- Gives a driven wheel of a 1 kg floor toy its grip.
- Rim: 29 mm across and 8 mm wide. A ridge in its middle, 3 mm wide at the foot, rises to 30.6 mm.
- The wheel's axis lies 17 mm above the floor. Free rollers ahead and behind touch the floor too, and must not lift the tyre off it.
- The slot in the sole leaves 0.6 mm beside the wheel on one side and 0.8 mm on the other.
- Load: up to 12.5 N when a child presses the toy down, often while pushing it.
- Hard floors, dust and hair. It has to stay on without cement.
- 240,000 a year, four in each toy.

Grip on smooth floors calls for soft rubber, and a ring this simple can be pressed in natural rubber between two plates.

The bore is 28.3 mm, 0.7 mm less than the rim, so the tyre is stretched by 2.5% and holds itself. A groove in the bore, 0.8 mm deep, takes the rim's ridge and keeps the tyre from walking off sideways.

It is moulded 34 mm across. Stretching adds about 14.15 × 0.35 / 17 = 0.3 mm to its radius, so the fitted tyre stands a little lower than the rollers and always bears.

It is as wide as the rim, 8 mm, which keeps it clear of the slot. The tread is 0.1 mm higher in the middle, which also lets it leave the mould, and its corners are rounded by 1.2 mm. About 2 mm of rubber lies over the ridge.

The model, in CadQuery:

```python
"""Tyre."""

import cadquery as cq

WHEEL_D = 34
WHEEL_WIDE = 8
RIM_D = 29
TYRE_BEAD = 0.8
TYRE_TIGHT = 0.7

seat = (RIM_D - TYRE_TIGHT) / 2
tyre = (  # stretched over the rim
    cq.Workplane("XZ")
    .polyline([
        (seat - 0.05, 0),
        (WHEEL_D / 2 - 0.1, 0),
        (WHEEL_D / 2, WHEEL_WIDE / 2),
        (WHEEL_D / 2 - 0.1, WHEEL_WIDE),
        (seat - 0.05, WHEEL_WIDE),
        (seat, 5.5),
        (seat + TYRE_BEAD, 4),
        (seat, 2.5),
    ])
    .close()
    .revolve(360, (0, 0), (0, 1))
    .edges(cq.selectors.RadiusNthSelector(-2))  # the two outer shoulders
    .fillet(1.2)
)

result = tyre
```
